Close the open end of a wheel gearbox, and hold the outer bearing of its axle. Distances run along the axle from the wheel's middle.
- Gear case: face at 134, outside 172, bore 146 and 14 deep, six M6 screws on a 159 circle, two of them level with the axle
- Bearing 30206: cup 62 outside and 14 wide, its back at 113.25, with a 1 mm shim behind it chosen at assembly
- Axle end: a 37 mm washer and a bolt head, turning, out to 123.4
- Crown wheel's hub, 56 across, ends at 96
- About 7 kN radial load from the wheel
- Oil inside, sealed by an O-ring 140 x 3; an M14 x 1.5 drain, low in the case's 142 mm room
- Yearly need: 150

Everything here is round and must run true to one axis, so I turn the cover from cast iron. Spigot and bearing seat then share a set-up.

The spigot is 145.92 mm in the 146 bore and centres the bearing. A sleeve of 78 mm reaches in to 98, just short of the crown wheel's hub, and leaves 8 mm of iron round the cup. The seat is bored 0.03 under 62, so the cup presses in. Its floor lies at 114.25, which leaves room for the shim that sets the bearings' play. Behind it a 52 mm recess to 128 clears the washer and bolt.

The O-ring's groove is 141.2 across. In the bore that leaves 2.4 mm for a 3 mm ring, a squeeze of a fifth. The flange is 10 mm thick, and the drain sits 55 mm below the axle.

The model, in build123d:

```python
"""Side cover."""

import math
from build123d import *

BARREL_D = 172
BARREL_BORE = 146
CASE_FACE = 134
CASE_PCD = 159
BEARINGS = {"32008": (40, 68, 19, 19, 14.5), "30206": (30, 62, 17.25, 16, 14), "30205": (25, 52, 16.25, 15, 13)}  # ISO 355: d, D, T, B, C
N7 = 0.03
CROWN_HUB = (45, 96)


def polar(r, angle, centre=(0, 0)):
    return centre[0] + r * math.cos(math.radians(angle)), centre[1] + r * math.sin(math.radians(angle))


def circle_of(pcd, count, first=0):
    return [polar(pcd / 2, first + 360 * k / count) for k in range(count)]


def outline(*points):
    """A face within corners (x, y) or (x, y, radius)."""
    spots, bits = [Vector(p[0], p[1]) for p in points], []
    for k, p in enumerate(points):
        here = spots[k]
        if len(p) < 3 or not p[2]:
            bits.append([here])
            continue
        back, on = (spots[k - 1] - here).normalized(), (spots[(k + 1) % len(spots)] - here).normalized()
        half = math.acos(back.dot(on)) / 2
        reach = p[2] / math.tan(half)
        bits.append([here + back * reach, here + (back + on).normalized() * (p[2] / math.sin(half) - p[2]), here + on * reach])
    edges = []
    for bit, following in zip(bits, bits[1:] + bits[:1]):
        if len(bit) == 3:
            edges.append(Edge.make_three_point_arc(*bit))
        if (following[0] - bit[-1]).length > 1e-6:
            edges.append(Edge.make_line(bit[-1], following[0]))
    face = Face(Wire(edges))
    return face if face.normal_at().Z > 0 else -face


def half_section(*points):
    """What is turned about z: corners (diameter, z) or (diameter, z, chamfer)."""
    spots, out = [Vector(p[0] / 2, p[1]) for p in points], []
    for k, p in enumerate(points):
        ways = [(spots[i % len(spots)] - spots[k]).normalized() * p[2] for i in (k - 1, k + 1)] if len(p) > 2 else [Vector()]
        out += [tuple(spots[k] + way)[:2] for way in ways]
    return Plane.XZ * outline(*out)


def boss(d, z0, z1, points=((0, 0),), on=Plane.XY, mode=Mode.ADD):
    with Locations(*[on.location * Pos(x, y, (z0 + z1) / 2) for x, y in points]):
        Cylinder(d / 2, abs(z1 - z0), mode=mode)


def drill(d, points=((0, 0),), on=Plane.XY, depth=None):
    """Holes into a face; through the whole piece if they have no depth."""
    boss(d, *((-depth, 0) if depth else (-2000, 2000)), points, on, Mode.SUBTRACT)


CASE_SCREWS = circle_of(CASE_PCD, 6)
DRAIN_R = 55
OUTER_BEARING_X, BEARING_SHIM = CROWN_HUB[1] + BEARINGS["30206"][2], 1  # the crown wheel has a shim of its own, which is chosen first; then this one sets the bearings' play

seat, spigot = BEARINGS["30206"][1] - N7, BARREL_BORE - 0.08
with BuildPart() as cover:
    revolve(half_section((0, CASE_FACE - 6), (52, CASE_FACE - 6), (52, OUTER_BEARING_X + BEARING_SHIM), (seat, OUTER_BEARING_X + BEARING_SHIM), (seat, CROWN_HUB[1] + 2, 0.6),
                         (78, CROWN_HUB[1] + 2, 1),
                         (78, CASE_FACE - 12), (spigot, CASE_FACE - 12, 1),
                         (spigot, CASE_FACE - 8), (141.2, CASE_FACE - 8), (141.2, CASE_FACE - 4), (spigot, CASE_FACE - 4), (spigot, CASE_FACE), (BARREL_D, CASE_FACE),
                         (BARREL_D, CASE_FACE + 10, 1), (0, CASE_FACE + 10)))
    drill(6.6, CASE_SCREWS)
    drill(14, [(0, -DRAIN_R)])  # M14 x 1.5 drain plug

result = cover.part
```
